Road rollers press a farm carrier's rubber track onto the ground on both sides of its central lugs. For one roller, measured outward from the track's middle plane, a loose guide wheel ends at 51.7 mm and pushes sideways on the roller, and a link plate stands at 102 mm. The fixed axle is 25 mm in diameter up to 60 mm and 20 mm beyond. It carries two 6204 bearings (20 x 47 x 14) from 60 to 88 mm. The seals to be used are 25 x 40 x 7 on the inner side and 20 x 47 x 7 on the outer. The belt's inner face lies 58 mm below the axle. On a stone, one roller may carry 3.0 kN. It works in mud and grit. The machine takes eight, which makes 960 a year.

The belt needs a wheel of 116 mm diameter, but solid steel would weigh about 2.6 kg, and there are eight. I cast it in ductile iron with a 9 mm rim, an 8 mm web and a hub, hollow from both faces, at about 1.4 kg. The mould parts through the web.

The tread is 36 mm wide, from 64 to 100 mm, 2 mm short of the link plate. The hub stands out 12 mm on the inner side, to 52 mm. This nose houses the inner seal and gives the guide wheel a face to push on, 0.3 mm away.

The 47 mm bore holds both bearings against a shoulder and the outer seal behind them. A groove for a circlip keeps the bearings in. The nose's bore is 40 mm, smaller than the main one, so all seats can be bored from the outer side in one holding and run true. Both are 0.025 under size to grip. The tread's edges have 2 mm chamfers, which spare the belt.

The part in FreeCAD (millimetres):

```python
"""Roller. z runs outward along the axle, from 0 on the tread's inner face, 64 mm from the track's middle plane."""

import math
import FreeCAD as App
import Part
from FreeCAD import Vector

WHEEL_FACE = 100  # outer faces of drums and rollers, from the track's middle
ROLLER_R, ROLLER_W, ROLLER_RIM, ROLLER_WEB, ROLLER_HUB_D = 58, 36, 9, 8, 59
ROLLER_NOSE, ROLLER_SEAT = 12, -4  # the hub stands out on the inner face, for its seal
DRAFT, CAST_FILLET = 1.5, 3
BEARING_6204 = (20, 47, 14)
BORE_CLIP = {47: (49.5, 1.75, 1.85, 6.4, 4.4, 7.3, 2.5)}
ROLLER_NOSE_SEAL = (25, 40)
WHEEL_GRIP = 0.025
ROLLER_X = WHEEL_FACE - ROLLER_W
ROLLER_STACK = ROLLER_X + ROLLER_SEAT + 2 * BEARING_6204[2]


def turned(points):
    """A solid turned about z from a closed outline of (radius, z)."""
    corners = [Vector(r, 0, z) for r, z in points]
    face = Part.Face(Part.makePolygon(corners + corners[:1]))
    return face.revolve(Vector(0, 0, 0), Vector(0, 0, 1), 360)


def clip_groove(table, d, z, way):
    """The groove for a circlip that bears on the face at z and lies on that side of it."""
    groove, _, width = table[d][:3]
    return d + math.copysign(1, d - groove), groove, z if way > 0 else z - width, width


def lean(height):
    """What the draft adds to a cast wall's radius over that height."""
    return height * math.tan(math.radians(DRAFT))


def seat_profile(d, mouth, shoulder):
    """The bore that grips an outer ring or a seal, as (diameter, z) from its mouth to its shoulder."""
    return [(d + 1.4, mouth), (d - WHEEL_GRIP, mouth + math.copysign(0.7, shoulder - mouth)), (d - WHEEL_GRIP, shoulder)]


def roller_section():
    """Half a roller, hollowed from both faces, with the tread's chamfers drawn out."""
    mouth, hub, deep, bore = ROLLER_R - ROLLER_RIM, ROLLER_HUB_D / 2, (ROLLER_W - ROLLER_WEB) / 2, ROLLER_NOSE_SEAL[1] / 2 - 1
    half = [(hub + lean(deep), deep), (mouth - lean(deep), deep), (mouth, 0), (ROLLER_R - 2, 0), (ROLLER_R, 2)]
    inner, outer = ([(bore, -out), (hub - lean(out), -out), *half] for out in (ROLLER_NOSE, 0))
    return inner + [(r, ROLLER_W - z) for r, z in outer[::-1]]


ROLLER_INSIDE = seat_profile(BEARING_6204[1], ROLLER_W, ROLLER_SEAT) + seat_profile(ROLLER_NOSE_SEAL[1], -ROLLER_NOSE, ROLLER_SEAT)[::-1]
ROLLER_GROOVE = clip_groove(BORE_CLIP, BEARING_6204[1], ROLLER_STACK - ROLLER_X, 1)

roller = turned(roller_section())

# cast fillets where the hub and the rim meet the web
web_faces = ((ROLLER_W - ROLLER_WEB) / 2, (ROLLER_W + ROLLER_WEB) / 2)
web_edges = [
    e for e in roller.Edges
    if isinstance(e.Curve, Part.Circle) and any(abs(e.CenterOfMass.z - z) < 0.01 for z in web_faces)
]
roller = roller.makeFillet(CAST_FILLET, web_edges)

inside = turned([(0, ROLLER_W), *[(d / 2, z) for d, z in ROLLER_INSIDE], (0, -ROLLER_NOSE)])
roller = roller.cut(inside)

d0, d1, z, width = ROLLER_GROOVE
groove = turned([(d0 / 2, z), (d1 / 2, z), (d1 / 2, z + width), (d0 / 2, z + width)])
roller = roller.cut(groove)

result = roller
Part.show(result)
```
